Ten times a year a robot's turret needs the wheel that turns it and also carries it on its bearing. Taking the bearing's top face as zero, the turning inner ring has an 80 mm bore and ten M5 threads on a 97 mm circle, the fixed outer ring reaches 165 mm diameter at the same level, the turret plate lies at 38 mm with a 70.6 mm hole and matching screw holes, and a fixed collar of 122 mm inside diameter surrounds the part from 28.5 to 36 mm. A 20-tooth, module 2 pinion runs 110 mm from the axis with its teeth from 1 to 17 mm, a slip ring of 44 mm diameter hangs in the middle by three M3 screws on 58 mm, a home switch looks up at 32 mm radius from 5.5 mm below zero, and the peak torque is 125 N m.

The centre distance fixes 90 teeth: 2 × (90 + 20) / 2 = 110 mm. Tooth force at peak is 125 N m / 0.09 m = 1.39 kN. Over a 14 mm face the root stress is about 1390 / (14 × 2 × 0.44) = 113 MPa, which 7075-T6 carries at a third of steel's weight. The blank is turned, then hobbed.

One piece does three jobs:

- **Spacer:** a 116 mm neck carries the turret plate at 38 mm and clears the collar by 3 mm all round. Ten through holes let long screws clamp plate, gear and bearing ring together.
- **Centring:** 4 mm spigots fit the bearing's bore below and enter the plate's hole above with 0.6 mm of play.
- **Housing:** a 48 mm bore takes the slip ring, with three M3 threads in the top.

The toothed rim starts 2 mm up, so it runs clear of the fixed ring. A blind 6.1 mm hole at 32 mm radius holds the home switch's magnet.

The model, in build123d:

```python
"""Slew gear."""

import math
from build123d import *

SLIP = 0.05
BOX_TOP = 1275
PLATE_T = 5
RAIL = 30
SLIDE_ARM = (50, 50, 3)
GUIDE_H = 30
RAIL_PAD, CARRIAGE_PAD = (25, 8, 6), (50, 44, 4)  # pads in the robot's frame; only the last size of each counts here, toward the gear's place in height
BEAM = 60
SLEW_BEARING = (80, 165, 22, 97, 148)  # bore, outside, width, the two bolt circles
SLEW_PLATE_T = 10
SLEW_RECESS = 2
MODULE = 2
GEAR_TEETH = 90
GEAR_FACE = 14
BACKLASH = 0.15
GEAR_NECK = 116
GEAR_BORE = 48
GEAR_PILOT = 70
HOME_X = -32
SLIP_RING = (44, 62, 68, 58)
TABLE_Z = 1528
SIDE_TOP = BOX_TOP + PLATE_T
GUIDE_Z = SIDE_TOP + SLIDE_ARM[1] + RAIL_PAD[2]
BEAM_Z = GUIDE_Z + GUIDE_H + CARRIAGE_PAD[2] + BEAM / 2
SLEW_PLATE_Z = BEAM_Z + BEAM / 2 + RAIL
BEARING_Z = SLEW_PLATE_Z + SLEW_PLATE_T - SLEW_RECESS
GEAR_Z = BEARING_Z + SLEW_BEARING[2]
PITCH = {3: 0.5, 4: 0.7, 5: 0.8, 6: 1, 8: 1.25, 10: 1.5, 12: 1.75}
CLEAR = {3: 3.4, 4: 4.5, 5: 5.5, 6: 6.6, 8: 9, 12: 13.5}
Z = Vector(0, 0, 1)
BOTH = (-1, 1)
DOWN = (Align.CENTER, Align.CENTER, Align.MAX)
CUT = Mode.SUBTRACT


def sin(degrees):
    return math.sin(math.radians(degrees))


def cos(degrees):
    return math.cos(math.radians(degrees))


def facing(way, *points):
    """Places at the points, with their z along way."""
    return [Location(Plane(tuple(p), z_dir=way)) for p in points]


def ring(pcd, count, z=0, start=0, down=False):
    """Places on a bolt circle."""
    return [Rot(0, 0, start + 360 * k / count) * Pos(pcd / 2, 0, z) * Rot(180 * down, 0, 0) for k in range(count)]


def bore(places, d, depth, start=0):
    """Plain holes, from start under each place."""
    with Locations(*[p * Pos(0, 0, -start) for p in places]):
        Cylinder(d / 2, depth, align=DOWN, mode=CUT)


def drill(places, d, depth, start=0):
    """Blind holes that end in the drill's point."""
    bore(places, d, depth, start)
    with Locations(*[p * Pos(0, 0, -start - depth) for p in places]):
        Cone(0, d / 2, d / 2 * cos(59) / sin(59), align=DOWN, mode=CUT)


def tap(places, d, depth, start=0):
    """Blind tapped holes, drilled three pitches past the thread."""
    drill(places, round(d - PITCH[d], 1), depth + 3 * PITCH[d], start)
    bore(places, d, depth, start)


def outline(corners, plane=Plane.XY):
    """A polygon; a corner's third number is its radius."""
    points = [Vector(*c[:2]) for c in corners]
    turn = sum(a.cross(b).Z for a, b in zip(points, points[1:] + points[:1]))
    with BuildSketch(plane) as sketch:
        Polygon(*(points if turn > 0 else points[::-1]), align=None)
        for point, corner in zip(points, corners):
            if len(corner) > 2 and corner[2]:
                fillet(sketch.vertices().sort_by_distance(point)[0], corner[2])
    return sketch.sketch


def chamfered(profile):
    """The (radius, z) points of a turned profile; a corner's third number is its chamfer."""
    points = []
    for k, corner in enumerate(profile):
        here, beside = Vector(*corner[:2]), [Vector(*profile[n % len(profile)][:2]) for n in (k - 1, k + 1)]
        points += [here + (b - here).normalized() * corner[2] for b in beside] if len(corner) > 2 else [here]
    return [(p.X, p.Y) for p in points]


def turn(profile, mode=Mode.ADD):
    revolve(outline(chamfered(profile), Plane.XZ), Axis.Z, mode=mode)


def involute(teeth, z):
    """Spur teeth at 20 degrees, the first on +x."""
    pitch = MODULE * teeth / 2
    base, tip, root = pitch * cos(20), pitch + MODULE, pitch - 1.25 * MODULE
    low = max(base, root)

    def point(r, k, side):
        roll = math.acos(base / max(r, base))
        half = (math.pi * MODULE / 2 - BACKLASH) / (2 * pitch) + math.tan(math.radians(20)) - math.radians(20) - math.tan(roll) + roll
        angle = 2 * math.pi * k / teeth + side * half
        return r * math.cos(angle), r * math.sin(angle)

    with BuildSketch(Plane.XY.offset(z)) as sketch:
        with BuildLine():
            for k in range(teeth):
                for side in BOTH:
                    ThreePointArc(*[point(r, k, side) for r in (low, (low + tip) / 2, tip)])
                    if low > root:
                        Line(point(root, k, side), point(low, k, side))
                RadiusArc(point(tip, k, -1), point(tip, k, 1), -tip)
                RadiusArc(point(root, k, 1), point(root, k + 1, -1), -root)
        make_face()
    return sketch.sketch


GEAR_H = TABLE_Z - GEAR_Z
GEAR_TIP = MODULE * (GEAR_TEETH + 2) / 2
GEAR_TEETH_Z = (2, 2 + GEAR_FACE)
SLEW_GEAR = [(GEAR_BORE / 2, -4, 1), ((SLEW_BEARING[0] - SLIP) / 2, -4, 0.5), ((SLEW_BEARING[0] - SLIP) / 2, 0), (GEAR_NECK / 2 - 1, 0), (GEAR_NECK / 2 - 1, GEAR_TEETH_Z[0]), (GEAR_TIP, GEAR_TEETH_Z[0]), (GEAR_TIP, GEAR_TEETH_Z[1]),
             (GEAR_NECK / 2, GEAR_TEETH_Z[1]), (GEAR_NECK / 2, GEAR_H, 0.5), (GEAR_PILOT / 2, GEAR_H), (GEAR_PILOT / 2, GEAR_H + 4, 0.5), (GEAR_BORE / 2, GEAR_H + 4, 1)]


def toothed(profile, teeth, zs):
    """A turned blank whose rim is cut back to the roots and given its teeth."""
    root, inside = MODULE * (teeth / 2 - 1.25) - 1, min(p[0] for p in profile)
    with BuildPart() as rim:
        extrude(involute(teeth, zs[0]), amount=zs[1] - zs[0])
        Hole(inside + 2)
    turn([(min(p[0], root), *p[1:]) for p in profile])
    add(rim.part)


with BuildPart() as part:
    toothed(SLEW_GEAR, GEAR_TEETH, GEAR_TEETH_Z)
    bore(ring(SLEW_BEARING[3], 10, GEAR_H, 18), CLEAR[5], GEAR_H)
    tap(ring(SLIP_RING[3], 3, GEAR_H + 4), 3, 8)
    drill(facing(-Z, (HOME_X, 0, -4)), 6.1, 3)  # for the magnet, which lies over the home switch with the boom straight ahead

result = part.part
```
